Front half of a white camera head: a 57 mm ball with ears spanning 70 mm, split at z = 0. Datum: ball centre, z along the lens, y up, x through the ears.

On 1.7 mm screws it carries:
- main board: holes ±13.5 about (0, −1), front z = 5
- lamp board: holes (−7.5, 12.2), (7.5, −14.2), front z = 16.8
- heat spreader: holes (19.7, 10), (−19.7, −12), front z = 1

A microphone boot, 5.65 x 3 mm, sits at (0, −16), front z = 19.4; a status lamp shines at (0, 14). An antenna sticks inside the crown. A lead of five 0.5 mm wires, two abreast, runs from the lamp board back past the main board's edge at (−21.6, 10.5).

A steel seat's flange, 29.2 mm across, 28.2 over its x flats, lies at y = −22.95 to −21.95, half in each shell, and takes 9 N. Right under it the shells grip a rubber ring, 27.8 mm across, which rides on the stand's 46 mm ball, centred at y = −44.

A black visor covers z > 12, 22.6 mm high about y = −1. Its four tabs (x = ±19.2, y = 5 and −7) have eyes from z = 8.4. It hides two 2.2 mm screws at (±21, −1) that hold the rear half, whose bosses end at z = −4. 60,000 yearly, indoors.

Everything inside this shell goes in from behind, so I mould it in white ABS and pull it along the lens axis. The wall is 1.8 mm.

Posts 3.8 mm thick end at the three given heights. Thin ribs tie those of the main board and the spreader to the wall. The microphone's socket is 5.4 mm wide, so the boot sits tight, and a funnel in front of it narrows to a 1.2 mm pinhole.

The visor lies in a recess that leaves a 1.65 mm ledge round an open window. Through that window the mould's front half reaches in and forms the two screw wells and the ramps of four barbs, so neither needs a slide. The barbs catch the visor's tabs by 0.45 mm.

Half a groove at the underside holds the steel flange, flats included, until the rear half closes it. A lip 0.95 mm thick reaches 1.5 mm past the split to line up the shells, and breaks off at the ears and the steel seat.

The part in build123d (millimetres):

```python
"""Front shell."""

import functools
import math
from build123d import *

BALL_R = 23
REACH = 44  # from the centre of the stand's ball to the head's
DRAFT = 0.6
PLAY = 0.15  # a side, between mouldings and where glue goes
RIB = 1.1
HEAD_R, SEAM = 28.5, 0.2
EYE_Y = -1  # lens and visor lie a little under the middle
EAR_SPAN, EAR_TIP_R, EAR_ANGLE, EAR_DROOP = 70, 3.5, 42, 3
EAR_BASE_R, EAR_NECK_R, EAR_STEP = 11.2, 6.4, 0.5
PINHOLE_D, PINHOLE_Y = 1.2, 15  # microphone below the lens, status lamp above it
WALL, LIP_R, LIP_T, LIP_H, LIP_EAR_GAP, LIP_LOW_Y = 1.8, 26.4, 0.95, 1.5, 20, -20
ROOM_R = HEAD_R - WALL
VISOR_H = 22.6
VISOR_END_Z = 12
VISOR_CORNER = 6.5
VISOR_PROUD = 1
VISOR_T, LEDGE = 1.8, 1.5
VISOR_R = HEAD_R + VISOR_PROUD
LEDGE_R = VISOR_R - VISOR_T
TAB_X = 19.2
TAB_Y = 6
TAB_Z = 7
TAB_T = 1
TAB_BAR = 1.4
BARB, BARB_T, BARB_LAND, BARB_IN, BARB_OUT = 0.45, 1.2, 0.3, 22, 60  # its ramps, in degrees from the way in
OPENING_R = 13.75
MAGNET_T, MAGNET_GAP, CUP_DEPTH = 2, 0.5, 4.45
CUP_T = 1
FLANGE_R = 14.6
FLANGE_FLAT = 14.1
COLLAR_T = 1.3
COLLAR_R = 13.6
CUP_Y = BALL_R - REACH
FLOOR_Z = MAGNET_GAP + MAGNET_T
FLANGE_Z = FLOOR_Z - CUP_DEPTH
CLOSE_CLEAR = 2.5
CLOSE_X = 21
CLOSE_Z = -4
WELL_D = 4.6
WELL_WALL = 1
WELL_FLOOR = 1.6
BOARD_PILOT = 1.3
POST_D = 3.8
CLOSE_AT = [(side * CLOSE_X, EYE_Y) for side in (-1, 1)]
MAIN_Z = 5
MAIN_PITCH = 27
MAIN_DEEP = 9
MAIN_HOLES = [(i * MAIN_PITCH / 2, j * MAIN_PITCH / 2) for i in (-1, 1) for j in (-1, 1)]
LAMP_Z = 16.8
LAMP_DEEP = 4.6
LAMP_HOLES = [(-7.5, 13.2), (7.5, -13.2)]
SPREADER_Z = 1
ARM_X = 19.7
ARM_Y = 11
ARM_DEEP = 7
SPREADER_HOLES = [(side * ARM_X, side * ARM_Y) for side in (-1, 1)]
BOOT_D = 5.4
BOOT_L = 3
BOOT_HOLE = 3
MIC_Z = 19.4
SOCKET_T = 1
MIC_Y = EYE_Y - PINHOLE_Y
FUNNEL_L = 2.8
CLIP_ANGLE, CLIP_R, CLIP_Z, CLIP_GAP = 154, 22.8, 1.5, 1.25  # for the five-way lead
UP = (Align.CENTER, Align.CENTER, Align.MIN)
DOWN = (Align.CENTER, Align.CENTER, Align.MAX)
FAR = 100


def across(radius, x):
    """The other coordinate of a point on a circle."""
    return math.sqrt(radius**2 - x**2)


def on_head(points):
    return [(x, y + EYE_Y) for x, y in points]


@functools.cache
def head_skin(inset=0.0):
    """The ball with its two ears; with an inset, what lies that far inside it."""
    radius, tip_r, centre = HEAD_R - inset, EAR_TIP_R - inset, EAR_SPAN / 2 - EAR_TIP_R
    sin, cos = math.sin(math.radians(EAR_ANGLE)), math.cos(math.radians(EAR_ANGLE))
    shoulder, flank = Vector(centre + tip_r * sin, tip_r * cos), Vector(-cos, sin)
    with BuildPart() as skin:
        with BuildSketch() as half:
            with BuildLine():
                RadiusArc((centre + tip_r, 0), shoulder, -tip_r)
                if inset:
                    along = shoulder.dot(flank)
                    base = shoulder - flank * (along + math.sqrt(along**2 - shoulder.length**2 + radius**2))
                    Line(shoulder, base)
                else:
                    base = Vector(across(radius, EAR_BASE_R), EAR_BASE_R)
                    neck = shoulder + flank * ((EAR_NECK_R - shoulder.Y) / sin)
                    step = base + Vector(EAR_STEP * 0.7, -EAR_STEP)
                    Line(shoulder, neck)
                    TangentArc(neck, step, tangent=flank)
                    Polyline(step, (base.X, step.Y), base)
                ThreePointArc(base, (0, radius), (-base.X, base.Y))
                Polyline((-base.X, base.Y), (-base.X, 0), (centre + tip_r, 0))
            make_face()
        revolve(axis=Axis.X)
    right = skin.part.rotate(Axis.Z, -EAR_DROOP)
    with BuildPart() as head:
        add(right)
        split(bisect_by=Plane.YZ)
        mirror(about=Plane.YZ)
    return head.part


def visor_band(inset=0.0):
    """The visor's outline as seen from the side, drawn across the whole head."""
    with BuildPart() as band:
        with BuildSketch(Plane.YZ):
            with Locations((EYE_Y, VISOR_END_Z + inset)):
                RectangleRounded(VISOR_H - 2 * inset, HEAD_R, VISOR_CORNER - inset, align=(Align.CENTER, Align.MIN))
        extrude(amount=EAR_SPAN, both=True)
    return band.part


def flange_outline(play=0.0):
    """Two flats key the steel seat, called the cup here, in the shells."""
    with BuildSketch() as outline:
        Circle(FLANGE_R + play)
        Rectangle(2 * (FLANGE_FLAT + play), FAR, mode=Mode.INTERSECT)
    return outline.sketch


CUP_PLANE = Plane((0, CUP_Y, 0), x_dir=(1, 0, 0), z_dir=(0, 1, 0))


def cup_way():
    """The opening in the head's underside, and the groove for the cup's flange."""
    with BuildPart() as way:
        with Locations(CUP_PLANE.offset(FLANGE_Z)):
            Cylinder(OPENING_R, HEAD_R, align=DOWN)
            Cylinder(COLLAR_R, CUP_DEPTH, align=UP)
        extrude(CUP_PLANE.offset(FLANGE_Z) * flange_outline(PLAY), amount=CUP_T + PLAY, dir=(0, 1, 0))
    return way.part


def half_shell(keep):
    """One half of the head, with its half of the collar that holds the cup."""
    with BuildPart() as room:
        add(head_skin(WALL))
        split(bisect_by=CUP_PLANE.offset(FLANGE_Z + CUP_T + COLLAR_T).rotated((-DRAFT if keep == Keep.TOP else DRAFT, 0, 0)))
    with BuildPart() as shell:
        add(head_skin())
        add(room.part, mode=Mode.SUBTRACT)
        add(cup_way(), mode=Mode.SUBTRACT)
        split(bisect_by=Plane.XY.offset(SEAM / 2 if keep == Keep.TOP else -SEAM / 2), keep=keep)
    return shell.part


def lip_outline(play=0.0):
    """Arcs round the rim that leave the ears and the cup free."""
    with BuildSketch() as arcs:
        Circle(LIP_R + LIP_T + play)
        Circle(LIP_R - play, mode=Mode.SUBTRACT)
        with Locations((0, EYE_Y)):
            Rectangle(FAR, LIP_EAR_GAP - 2 * play, mode=Mode.SUBTRACT)
        with Locations((0, LIP_LOW_Y - play)):
            Rectangle(FAR, FAR, align=(Align.CENTER, Align.MAX), mode=Mode.SUBTRACT)
    return arcs.sketch


def gusset(x, y, z):
    """A rib from a boss at x, y outward to the wall, from height z up."""
    with BuildPart() as rib:
        with BuildSketch(Plane.XY.offset(z)):
            with Locations(Pos(x, y) * Rot(0, 0, math.degrees(math.atan2(y, x)))):
                Rectangle(HEAD_R / 2, RIB - 0.1, align=(Align.MIN, Align.CENTER))
        extrude(amount=HEAD_R, taper=-DRAFT)
    return rib.part


def pilot(d, deep):
    """A cored hole for a thread-forming screw, with draft and a lead-in."""
    with BuildPart() as hole:
        with BuildSketch(Plane.XZ):
            Polygon((0, 0), (d / 2 + 0.35, 0), (d / 2 + 0.03, 0.3), (d / 2 + 0.03 - deep * math.tan(math.radians(DRAFT)), deep), (0, deep), align=None)
        revolve(axis=Axis.Z)
    return hole.part


def barb_slabs():
    """The thickness of the four ribs, with its draft, drawn across the whole head."""
    with BuildPart() as slabs:
        with BuildSketch(Plane.XY.offset(TAB_Z)):
            with Locations((0, EYE_Y)):
                with GridLocations(0, 2 * TAB_Y, 1, 2):
                    Rectangle(FAR, BARB_T)
        extrude(amount=HEAD_R, taper=-DRAFT)
    return slabs.part


def barbs():
    """Four ribs whose noses stand in the eyes of the visor's tabs. The visor goes on with 5 N, and comes off with 25"""
    face, seat = TAB_X + TAB_T / 2, TAB_Z + TAB_BAR
    way_in, way_out = math.tan(math.radians(BARB_IN)), math.tan(math.radians(BARB_OUT))
    nose, root = (face - BARB, seat + BARB / way_out), (face + PLAY, seat - PLAY / way_out)
    ramp = (root[0], nose[1] + BARB_LAND + (BARB + PLAY) / way_in)
    with BuildPart() as ribs:
        with BuildSketch(Plane.XZ):
            Polygon(root, (HEAD_R, root[1]), (HEAD_R, HEAD_R), (root[0] + 3 * PLAY, HEAD_R), ramp, (nose[0], nose[1] + BARB_LAND), nose, align=None)
            mirror(about=Plane.YZ)
        extrude(amount=HEAD_R, both=True)
        add(barb_slabs(), mode=Mode.INTERSECT)
    return ribs.part


with BuildPart() as tubes:  # round the closing screws, each tied into its ear
    with BuildSketch(Plane.XY.offset(CLOSE_Z)):
        with Locations(*CLOSE_AT):
            Circle(WELL_D / 2 + WELL_WALL)
    extrude(amount=HEAD_R, taper=-DRAFT)
    for x, y in CLOSE_AT:
        add(gusset(x, y, 1))
    add(head_skin(0.75 * WALL), mode=Mode.INTERSECT)
posts = ((MAIN_Z, MAIN_HOLES, MAIN_DEEP), (LAMP_Z, LAMP_HOLES, LAMP_DEEP), (SPREADER_Z, SPREADER_HOLES, ARM_DEEP))
with BuildPart() as inside:
    for z, places, _ in posts:
        with BuildSketch(Plane.XY.offset(z)):
            with Locations(*on_head(places)):
                Circle(POST_D / 2)
        extrude(amount=HEAD_R, taper=-DRAFT)
    for x, y in on_head(MAIN_HOLES + SPREADER_HOLES):
        add(gusset(x, y, MAIN_Z + 2))
    with BuildSketch(Plane.XY.offset(MIC_Z - BOOT_L)):  # the microphone's socket
        with Locations((0, MIC_Y)):
            Circle(BOOT_D / 2 + SOCKET_T)
    extrude(amount=HEAD_R, taper=-DRAFT)
    with BuildSketch(Plane.XY.offset(CLIP_Z)):  # a clip that keeps the five-way lead out of the main board's way
        with Locations(*[Rot(0, 0, CLIP_ANGLE) * Pos(CLIP_R, side * (CLIP_GAP + RIB) / 2) for side in (-1, 1)]):
            Rectangle(HEAD_R / 4, RIB, align=(Align.MIN, Align.CENTER))
    extrude(amount=HEAD_R / 2, taper=-DRAFT)
    add(barbs())
    Sphere(ROOM_R + WALL / 4, mode=Mode.INTERSECT)
with BuildPart() as lip:  # its root runs out in the wall
    root = across(ROOM_R, LIP_R - PLAY) + 0.5
    extrude(Pos(0, 0, SEAM) * lip_outline(2 * PLAY), amount=root, dir=(0, 0, 1))
    Cone(LIP_R - 0.02, LIP_R - PLAY, root + 2 * SEAM, align=UP, mode=Mode.SUBTRACT)
    extrude(Pos(0, 0, SEAM) * lip_outline(), amount=LIP_H + SEAM, dir=(0, 0, -1))
with BuildPart() as recess:
    add(visor_band(-PLAY))
    Sphere(LEDGE_R, mode=Mode.SUBTRACT)
with BuildPart() as shell:
    add(half_shell(Keep.TOP))
    add(inside.part)
    add(tubes.part)
    add(recess.part, mode=Mode.SUBTRACT)
    add(visor_band(LEDGE), mode=Mode.SUBTRACT)
    add(lip.part)
    with BuildSketch(Plane.XY.offset(CLOSE_Z + WELL_FLOOR)):  # the closing screws are reached with the visor unclipped
        with Locations(*CLOSE_AT):
            Circle(WELL_D / 2)
    extrude(amount=HEAD_R, taper=-DRAFT, mode=Mode.SUBTRACT)
    with Locations(*CLOSE_AT):
        Cylinder(CLOSE_CLEAR / 2, HEAD_R, mode=Mode.SUBTRACT)
    for z, places, deep in posts:
        with Locations(*[(x, y, z) for x, y in on_head(places)]):
            add(pilot(BOARD_PILOT, deep), mode=Mode.SUBTRACT)
    with BuildSketch(Plane.XY.offset(MIC_Z)):
        with Locations((0, MIC_Y)):
            Circle(BOOT_D / 2)
    extrude(amount=BOOT_L, dir=(0, 0, -1), taper=-DRAFT, mode=Mode.SUBTRACT)
    with Locations((0, MIC_Y, MIC_Z)):
        Cone(BOOT_HOLE / 2, PINHOLE_D / 2, FUNNEL_L, align=UP, mode=Mode.SUBTRACT)
    with Locations((0, MIC_Y), (0, EYE_Y + PINHOLE_Y)):
        Cylinder(PINHOLE_D / 2, HEAD_R, align=UP, mode=Mode.SUBTRACT)

result = shell.part
```
